A treadmill for patients needs the surface over which a carer pushes a wheelchair from the floor up to the belt. Measured from the edge nearest the belt, the surface starts 176 mm above the floor and may run back 1,300 mm; two upright side plates, 684 mm apart inside, carry it along its whole length. A guard under that first edge is held by three M6 screws from below, 22 mm behind the edge, on the centre line and 280 mm to each side. The guard's nose stands 4 mm from the running belt, and touches it once the edge has dipped 7 mm. A 2 mm rubber mat is glued on top. It must bear 2,000 N anywhere, indoors, and 100 are needed a year.

The plate spans 684 mm between its side plates, so sag decides the thickness. With 2,000 N in the middle, carried by a strip as wide as the span, 6 mm steel sees about 83 MPa and dips 5 mm. At 4 mm it would dip 17 mm. At a free edge only half that strip helps; the 6 mm plate then sees 167 MPa, still below yield. But it dips 10 mm there, and at the edge nearest the belt that would be 3 mm too much: the guard would rub on the running belt. So a 40 x 8 mm steel flat bar on edge is welded under the plate from side plate to side plate, with its front face 50 mm behind that edge and so clear of the guard. Even by itself the bar dips only 1.5 mm under 2,000 N, at 160 MPa; the plate in front of it adds about 1 mm. That makes 2.5 mm of the 7 mm at which the guard would touch.

S235 welds readily to the side plates. One laser-cut blank and one press-brake bend make the whole surface: a level landing 302 mm long, then a slope of 10.5° over 900 mm. The bend has a 40 mm outer radius, so the mat lies over it without a crease. The low end stops with its top 9 mm up and its underside 3 mm clear of the floor, so the plate doesn't rock on an uneven one.

The three M6 threads are cut straight through the 6 mm. Cut edges get a 0.2 mm chamfer, as hands meet them.

The part in build123d (millimetres):

```python
"""Ramp plate. The floor is z = 0, and y runs back from the belt: the edge nearest the belt is at y = 668."""

import math
from build123d import *

EDGE_BREAK = 0.2
NIP_SCREWS = [(x, 690) for x in (-280, 0, 280)]
RAMP_HALF = 342
RAMP_T = 6
RAMP_PATH = [(668, 176), (970, 176, 40), (1870, 9)]
BAR_Y, BAR_H = (718, 726), 40  # flat bar 40 x 8 on edge, behind the guard
X, Y, Z = Vector(1, 0, 0), Vector(0, 1, 0), Vector(0, 0, 1)
VIEWS = {"x": (Plane.YZ, X), "y": (Plane.XZ, Y), "z": (Plane.XY, Z)}
CUT = Mode.SUBTRACT


def outline(*corners):
    """A closed sketch through corners (x, y) or (x, y, radius)."""
    points, ends = [Vector(c[0], c[1]) for c in corners], []
    with BuildSketch() as sketch:
        with BuildLine():
            for i, corner in enumerate(corners):
                here, radius = points[i], corner[2] if len(corner) > 2 else 0
                back, on = (points[i - 1] - here).normalized(), (points[(i + 1) % len(points)] - here).normalized()
                half = math.radians(back.get_angle(on)) / 2
                ends.append([here + way * radius / math.tan(half) for way in (back, on)])
                if radius:
                    ThreePointArc(ends[-1][0], here + (back + on).normalized() * (radius / math.sin(half) - radius), ends[-1][1])
            for (_, a), (b, _) in zip(ends, ends[1:] + ends[:1]):
                if (b - a).length > 1e-6:
                    Line(a, b)
        make_face()
    return sketch.sketch


def discs(spots, d):
    with BuildSketch() as sketch:
        with Locations(*spots):
            Circle(d / 2)
    return sketch.sketch


def beside(path, by, closed=False):
    """The corners of a path, moved to its left."""
    points, moved = [Vector(c[0], c[1]) for c in path], []
    for i, here in enumerate(points):
        before, after = here - points[i - 1], points[(i + 1) % len(points)] - here
        before, after = (before if closed or i else after).normalized(), (after if closed or i < len(points) - 1 else before).normalized()
        point = here + Z.cross(before + after) * by / (1 + before.dot(after))
        moved.append((point.X, point.Y, path[i][2] - by * math.copysign(1, before.cross(after).Z) if len(path[i]) > 2 else 0))
    return moved


def strip(thickness, *path):
    """The section of a bent sheet: the path is one face, and the metal lies to its left."""
    return outline(*path, *beside(path, thickness)[::-1])


def prism(axis, sketch, start, end, mode=Mode.ADD):
    plane, way = VIEWS[axis]
    extrude(Pos(way * start) * (plane * sketch), amount=end - start, dir=way, mode=mode)


def holes(axis, spots, d, start, end):
    prism(axis, discs(spots, d), start, end, CUT)


def break_edges(sheet, size):
    """Chamfers the cut edges on both sides of a sheet, round its bends too. Round holes stay square. Size 0 leaves it as the laser cuts it."""
    if size:
        faces, rims = sheet.faces().sort_by(SortBy.AREA), []
        sides = faces[-2:]
        for side in sides:
            for edge in side.edges():
                other = next(face for face in faces if face != side and edge in face.edges())
                if other.normal_at(edge @ 0.5).dot(side.normal_at(edge @ 0.5)) < 0.99:
                    rims.append(edge)
                elif other not in sides:
                    sides.append(other)
        chamfer([edge for edge in rims if not edge.is_closed], size)


edge = EDGE_BREAK

with BuildPart() as plate:
    prism("x", strip(-RAMP_T, *RAMP_PATH), -RAMP_HALF, RAMP_HALF)
    holes("z", NIP_SCREWS, 6, RAMP_PATH[0][1], RAMP_PATH[0][1] - RAMP_T)
    break_edges(plate, edge)
    under = RAMP_PATH[0][1] - RAMP_T
    # The bar is welded on after the plate's edges are broken. It keeps the guard off the running belt.
    prism("x", outline((BAR_Y[0], under - BAR_H), (BAR_Y[1], under - BAR_H), (BAR_Y[1], under), (BAR_Y[0], under)), -RAMP_HALF, RAMP_HALF)

result = plate.part
```
